- Pointed cap that finishes a drone's propeller hub and backs up the nut holding the propeller.
- Datum: top of the washer on the hub. An M6 locknut stands on it, 10 mm across flats and 7 mm high.
- The M6 × 1 stud ends 4.9 mm above the nut.
- The washer is 12 mm across, the hub 18 mm.
- It spins at up to 9,000 rpm, clockwise on some rotors and anticlockwise on others, so it must run true and stay tight both ways.
- Removed by hand tools when a propeller is changed.
- Twelve a year, used outdoors.

At 9,000 rpm an off-centre cap shakes the motor, so it is turned from 6061-T6 bar, and its recess and thread are cut about the same axis.

A 12 mm recess, 6.5 mm deep, clears the locknut's 11.5 mm corners. The nut is 7 mm high, so the recess's floor lands on the nut before the rim reaches the washer. The cap therefore jams against the nut, which holds it in either direction of spin.

Above the recess are 7 mm of M6 thread. The stud uses 4.9 mm of it and can't bottom out.

Outside, a 14 mm skirt runs into an ogive of 36 mm radius, 24 mm high in all. A round cap gives a spanner no grip, so a 2 mm cross hole near the tip takes a tommy bar, clear of the threaded hole's end. It is anodised black.

The part in build123d (millimetres):

```python
"""Spinner nut. M6. It covers the propeller's locknut. z = 0 is its rim, 0.5 mm above the washer's top."""

from math import radians, tan
from build123d import *

prop_bore = 6
spinner_d, spinner_height, spinner_skirt, spinner_tip = 14, 24, 5, 2
spinner_recess, spinner_thread, spinner_drill, tommy_z, tommy_d = (12, 6.5), 13.5, 15.2, 19, 2
UP, DOWN = (0, 0, 1), (0, 0, -1)
ON = (Align.CENTER, Align.CENTER, Align.MIN)
UNDER = (Align.CENTER, Align.CENTER, Align.MAX)
FLIP = Rot(180, 0, 0)


def at(x, y, z, out=UP):
    """A place whose z axis points along out."""
    return Plane((x, y, z), z_dir=out).location


def within(frames, places):
    return [frame * place for frame in frames for place in places]


def sink(places, d, depth):
    """Flat-bottomed holes, each down its place's z axis."""
    with Locations(*places):
        Cylinder(d / 2, depth, align=UNDER, mode=Mode.SUBTRACT)


def drilled(places, d, depth):
    """Blind holes that end in the point of a 118 degree drill."""
    sink(places, d, depth)
    with Locations(*within(places, [Pos(0, 0, -depth) * FLIP])):
        Cone(d / 2, 0, d / 2 / tan(radians(59)), align=ON, mode=Mode.SUBTRACT)


spinner_profile = [(spinner_d / 2, spinner_skirt), (spinner_tip / 2, spinner_height)]
spinner_radius = 36

with BuildPart() as nut:
    with BuildSketch(Plane.XZ):
        with BuildLine():
            Polyline(spinner_profile[1], (0, spinner_height), (0, 0), (spinner_d / 2, 0), spinner_profile[0])
            RadiusArc(*spinner_profile, -spinner_radius)
        make_face()
    revolve(axis=Axis.Z)
    drilled([at(0, 0, 0, DOWN)], 5, spinner_drill)
    sink([at(0, 0, 0, DOWN)], prop_bore, spinner_thread)
    sink([at(0, 0, 0, DOWN)], *spinner_recess)
    sink([at(spinner_d / 2, 0, tommy_z, (1, 0, 0))], tommy_d, spinner_d)

result = nut.part
```
